Glass-epoxy rods of 9.9 mm diameter hold an arrester core together, and this small part anchors their ends. It is pressed into a slit in the rod's end and spreads the two halves against a flared hole.

Datum is the rod's end face. The slit is 1.6 mm wide and at least 57 mm deep. The hole's outer 45 mm flare open towards the end face on a 700 mm arc, which is tangent to the rod at 55 mm depth, and each rod half must be pushed 2.2 mm aside at the end face. Nothing may stand out beyond that face, since silicone covers it.

The pressing force is 6 kN. Afterwards each rod pulls with 12.5 kN for 30 years, and the anchor must not work loose. One arrester takes sixteen, which makes 32,000 a year.

At 32,000 a year a die-casting tool pays, and it forms the curved flanks without machining. The alloy is A380. The part is cast lying flat, with the tool parting in its middle plane and the gate at the head, and then tumbled. Standing square to that plane, the two narrow sides, the head and the tip would drag in the tool. They therefore have 2° of draft, sloping inwards from the parting plane; at the head this narrows the flanks from 9.6 mm to 9.4 mm, and nothing grows beyond the rod's end face.

Both flanks follow the 700 mm arc, so the rod halves are backed along their length instead of at one edge. The wedge is 55 mm long and stops short of the slit's end. It is 5.9 mm thick at the head and 1.6 mm near the tip. The last 2 mm narrow to 1 mm, so that it finds the slit.

The flanks are steepest at the head, at 4.5°. The slope of 0.08 is well below the friction between aluminium and glass-epoxy, so the wedge locks itself. Its 9.6 mm width stays just inside the rod's diameter.

CAD program (CadQuery, mm):

```python
"""Wedge."""

import cadquery as cq

BOW_R = 700  # rod halves, wedge and flare follow one arc, which adds 0.25 % of tensile strain
WEDGE_H, WEDGE_W, WEDGE_TIP, WEDGE_LEAD = 55, 9.6, 1, 2
SLIT_W = 1.6
DRAFT = 0.035  # 2 degrees, inwards from the parting plane, so that the casting leaves its tool


def bow(depth):
    """How far the wedge pushes each half of a rod aside, at a depth from the rod's end."""
    return (WEDGE_H - depth) ** 2 / (2 * BOW_R)


flank_h = WEDGE_H - WEDGE_LEAD
head_edge = DRAFT * (SLIT_W / 2 + bow(0))
tip_edge = WEDGE_H - DRAFT * WEDGE_TIP / 2
flank = [(SLIT_W / 2 + bow(depth), depth) for depth in (head_edge, flank_h / 2, flank_h)]
far_flank = [(-y, z) for y, z in flank]

# a long diamond, widest in the parting plane, gives the narrow sides their draft
sides = (
    cq.Workplane("XY", origin=(0, 0, -WEDGE_H))
    .polyline([(WEDGE_W / 2, 0), (0, WEDGE_W / 2 / DRAFT), (-WEDGE_W / 2, 0), (0, -WEDGE_W / 2 / DRAFT)])
    .close()
    .extrude(3 * WEDGE_H)
)

result = (
    cq.Workplane("YZ")
    .moveTo(*flank[0])
    .threePointArc(flank[1], flank[2])
    .lineTo(WEDGE_TIP / 2, tip_edge)
    .lineTo(0, WEDGE_H)
    .lineTo(-WEDGE_TIP / 2, tip_edge)
    .lineTo(*far_flank[2])
    .threePointArc(far_flank[1], far_flank[0])
    .lineTo(0, 0)
    .close()
    .extrude(WEDGE_W, both=True)  # over-wide; the sides trim it
    .intersect(sides)
)
```
